- Job: joins a lead to a 4 mm banana plug each time a tank's lid is closed.
- Datum: the mouth.
- The plug's pin is 3.9 mm, with sprung leaves 4.44 mm across when free. It enters 11.4 mm.
- A lead of 0.75 mm² is soldered to the other end.
- A soft moulding, 9.4 mm across outside, is formed round the part and needs walls of at least 1.5 mm. It has a 5 mm bore in front of the mouth. From 0.4 to 4.6 mm behind the mouth, a groove narrows its outside to 8.6 mm.
- The plug pushes with about 14 N on closing and pulls with 11 N on opening; the part must stay put in the moulding.
- 0.2 A at 200 V DC, in damp, salty air.
- 800 a year.

C360 brass turns cleanly, solders well and conducts. Nickel plating protects it from the salt air.

The bore is 4.0 mm, so the plug's leaves are squeezed by 0.44 mm. It is 12.5 mm deep, 1.1 mm more than the pin needs, so the pin never bottoms. A 90° lead-in opens the mouth to 4.6 mm.

The outside is 5.5 mm, which leaves the moulding 1.95 mm of wall, and 1.55 mm at the groove in its outside, just over the 1.5 mm it needs. At 18 mm long there is room behind the bore for 2.5 mm of solid metal, which keeps solder out, and a solder cup 2 mm wide and 3 mm deep.

A groove 2 mm wide and 0.2 mm deep keys the moulding. With the moulding's lip under the mouth it gives 7.4 mm² against the pull: 11 / 7.4 = 1.5 MPa on soft plastic. That hold should be pull tested.

The part in build123d (millimetres):

```python
"""Socket."""

from build123d import *

BANANA_D = 4
SOCKET_D, SOCKET_L, SOCKET_DEPTH, MOUTH_D = 5.5, 18, 12.5, 4.6  # the rest of the pin stays in front of the mouth
CUP_D, CUP_L, KEY_D, KEY_Z, KEY_W = 2, 3, 5.1, 3, 2  # solder cup, and a groove that keys the moulding


def turned(*points):
    """A body of revolution about Z from (radius, height) points."""
    with BuildPart() as part:
        with BuildSketch(Plane.XZ):
            Polygon(*points, align=None)
        revolve(axis=Axis.Z)
    return part.part


def socket_outside():
    r, key = SOCKET_D / 2, KEY_D / 2
    return turned((0, 0), (r, 0), (r, KEY_Z), (key, KEY_Z), (key, KEY_Z + KEY_W), (r, KEY_Z + KEY_W), (r, SOCKET_L), (0, SOCKET_L))


with BuildPart() as part:
    add(socket_outside())
    with Locations(Rot(180, 0, 0)):
        CounterSinkHole(BANANA_D / 2, MOUTH_D / 2, SOCKET_DEPTH, 90)
    with Locations((0, 0, SOCKET_L)):
        Hole(CUP_D / 2, CUP_L)

result = part.part
```
